Small hinge joints hold a bracelet together, and this is their pin. Each bracelet takes 21, so 420,000 a year.

Measured from the band's centre plane, the same on both sides:
- Fork arms from 2.0 to 3.65 mm, with 1.0 mm holes drilled in line.
- Between them a tongue 3.7 mm wide with a 1.1 mm bore, which must turn freely.
- In one joint the tongue is replaced by a clasp eye, 3.5 mm wide with a 1.2 mm bore.

The pin has to:
- stay fast in the fork without glue or a second part;
- go in from one side in one push;
- leave nothing proud of the flanks to catch on a cuff;
- carry a 50 N pull from the tongue to both arms;
- resist sweat and washing.

A plain wire would work its way out, and a head would stand proud. So one end is upset and knurled to 1.1 mm, and presses into the 1.0 mm hole of one arm. The knurl is 1.3 mm long and stays within that arm's 1.65 mm, so the tongue runs only on smooth 1.0 mm wire. The other arm just supports the pin.

The length is 7.0 mm in a 7.3 mm band, which leaves both ends 0.15 mm below the flanks. A short taper at the tip leads the pin through the holes.

The clasp eye is the worst load, because it is the narrowest. On simple supports at the fork faces, 50 N gives 25 x (2.0 - 0.875) = 28 N·mm, or 28 / 0.098 = 287 MPa. That rules out soft wire. The pin is cut from cold-drawn 316 stainless wire, then tumbled and passivated.

The part in CadQuery (millimetres):

```python
"""Link pin."""

import cadquery as cq

PIN_D = 1.0
PIN_L, PIN_LEAD = 7.0, 0.15
KNURL_D, KNURL_L = 1.1, 1.3  # the knurl stays within one arm


def turned(*corners):
    """A pin along z, from the corners (radius, z) of its half section."""
    return (
        cq.Workplane("XZ")
        .polyline([(0, corners[0][1]), *corners, (0, corners[-1][1])])
        .close()
        .revolve(360, (0, 0, 0), (0, 1, 0))
    )


def knurled(top):
    """A pin's half section from its tip to the knurl, which ends at top."""
    r, tip, knurl = PIN_D / 2, -PIN_L / 2, top - KNURL_L
    return [(r - PIN_LEAD / 2, tip), (r, tip + PIN_LEAD), (r, knurl - PIN_LEAD), (KNURL_D / 2, knurl), (KNURL_D / 2, top)]


result = turned(*knurled(PIN_L / 2))
```
